- A cradle station is a pair of upright steel plates, 12.7 mm thick, with inner faces 244.6 mm apart. Each has the same U-shaped opening; at the aft station the sonar under the vehicle's keel hangs in it.
- This part closes the space between the plates along the opening, so that the pair works as a box.
- Opening, as half width and height above the deck: 500 at 900, 480 at 560, 350 at 430, then level across. Its corners are rounded to 60 mm.
- The station carries about 50 kN, shared between its two legs.
- It must not stand into the opening, and it is put in from above.
- Outdoors on a ship, painted.
- Needed: 8 a year.

One strip can follow the whole U, so there are no joints at the corners where the legs meet the floor. I cut it from 6.35 mm S355 plate, 244.6 mm wide to fill the gap, and bend it four times on the brake: about 42° at each upper corner and 45° at each lower one, with 12 mm inside radius.

The strip does not lie flush with the plates' edges. Its inner face sits 15 to 21 mm behind them, with the floor at 415 mm where the opening ends at 430. That leaves a corner along each plate for a fillet weld, and keeps strip and weld out of the opening. The brake's small radii also fit behind the 60 mm corners without matching them.

The legs stop at 885 mm, just under the top of the straight sides.

The floor lies 15 mm below the plates' edges and is welded to both, so without drains about 2.7 l of rain and spray would stand in it and rust the welds. Two 25 mm holes through the floor, 300 mm to each side of the middle, let the water fall out between the plates, which are open below. I cut them with the blank; they lie 47 mm clear of the bends, so the brake leaves them round.

The model, in build123d:

```python
"""Station liner."""

import math
from functools import cache
from build123d import *

T6 = 6.35
T13 = 12.7
STATION_W = 270
STATION_IN = STATION_W - 2 * T13
U_SIDE = [(500, 900), (480, 560), (350, 430)]
DRAIN_D, DRAIN_Y = 25, 300  # holes through the floor, one to each side of the middle


def polar(r, angle, centre=(0, 0)):
    return centre[0] + r * math.cos(math.radians(angle)), centre[1] + r * math.sin(math.radians(angle))


def heading(a, b):
    return math.degrees(math.atan2(b[1] - a[1], b[0] - a[0]))


def both_sides(half):
    return half + [(-p[0], *p[1:]) for p in reversed(half)]


def turn_at(a, b, c):
    return (heading(b, c) - heading(a, b) + 180) % 360 - 180


def corner(a, b, c):
    """Start, middle and end of the arc that rounds the corner b = (u, v, radius)."""
    turn, r = turn_at(a, b, c), b[2] if len(b) > 2 else 0
    back = r * math.tan(math.radians(abs(turn) / 2))
    inward = heading(a, b) + turn / 2 + math.copysign(90, turn)
    return polar(-back, heading(a, b), b), polar(math.hypot(r, back) - r, inward, b), polar(back, heading(b, c), b)


def edges_of(points, closed=False):
    """Lines through points (u, v), with an arc at each (u, v, radius)."""
    n = len(points)
    arcs = [corner(points[k - 1], p, points[(k + 1) % n]) if closed or 0 < k < n - 1 else (p[:2],) * 3 for k, p in enumerate(points)]
    edges = []
    for k, arc in enumerate(arcs):
        if math.dist(arc[0], arc[2]) > 1e-4:
            edges.append(Edge.make_three_point_arc(*arc))
        if (closed or k < n - 1) and math.dist(arc[2], arcs[(k + 1) % n][0]) > 1e-4:
            edges.append(Edge.make_line(arc[2], arcs[(k + 1) % n][0]))
    return edges


def pierced(rim, plane, holes, windows):
    inner = [Wire.make_circle(d / 2, Plane((u, v, 0))) for u, v, d in holes] + [Wire(edges_of(w, True)) for w in windows]
    face = Face(rim, inner)
    return (face if face.normal_at().Z > 0 else -face).moved(plane.location)


def outline(points, plane=Plane.XY, holes=(), windows=()):
    """A sketch with round holes (u, v, diameter) and windows."""
    return pierced(Wire(edges_of(points, True)), plane, holes, windows)


def beside(path, t):
    """The path that runs t to the left of a path."""
    out = []
    for k, p in enumerate(path):
        turn = turn_at(path[k - 1], p, path[k + 1]) if 0 < k < len(path) - 1 else 0
        way = heading(path[k - 1], p) + turn / 2 if k else heading(p, path[1])
        r = p[2] - t * math.copysign(1, turn) if len(p) > 2 and turn else 0
        out.append((*polar(t / math.cos(math.radians(turn / 2)), way + 90, p), r))
    return out


def wall(path, t, plane=Plane.XY):
    """The section of a sheet that lies t thick to the left of a path (to the right, if t is negative)."""
    return outline(path + beside(path, t)[::-1], plane)


def with_bends(path, t, radius):
    """A path whose corners have the brake's inside radius, for a sheet to its left."""
    return [(*p[:2], radius + abs(t) * (turn_at(path[k - 1], p, path[k + 1]) * t > 0)) if 0 < k < len(path) - 1 else p for k, p in enumerate(path)]


def slab(face, t, mode=Mode.ADD):
    """Extrudes a sketch evenly to both sides."""
    extrude(face.moved(Location(face.normal_at() * -t / 2)), t, mode=mode)


@cache
def make_station_liner():
    path = [(y + 15, z - 15) for y, z in U_SIDE]
    with BuildPart() as p:
        slab(wall(with_bends(both_sides(path), T6, 12), T6, Plane.YZ), STATION_IN)
        with Locations(*[(0, side * DRAIN_Y, path[-1][1]) for side in (-1, 1)]):
            Cylinder(DRAIN_D / 2, 3 * T6, mode=Mode.SUBTRACT)
    return p.part


result = make_station_liner()
```
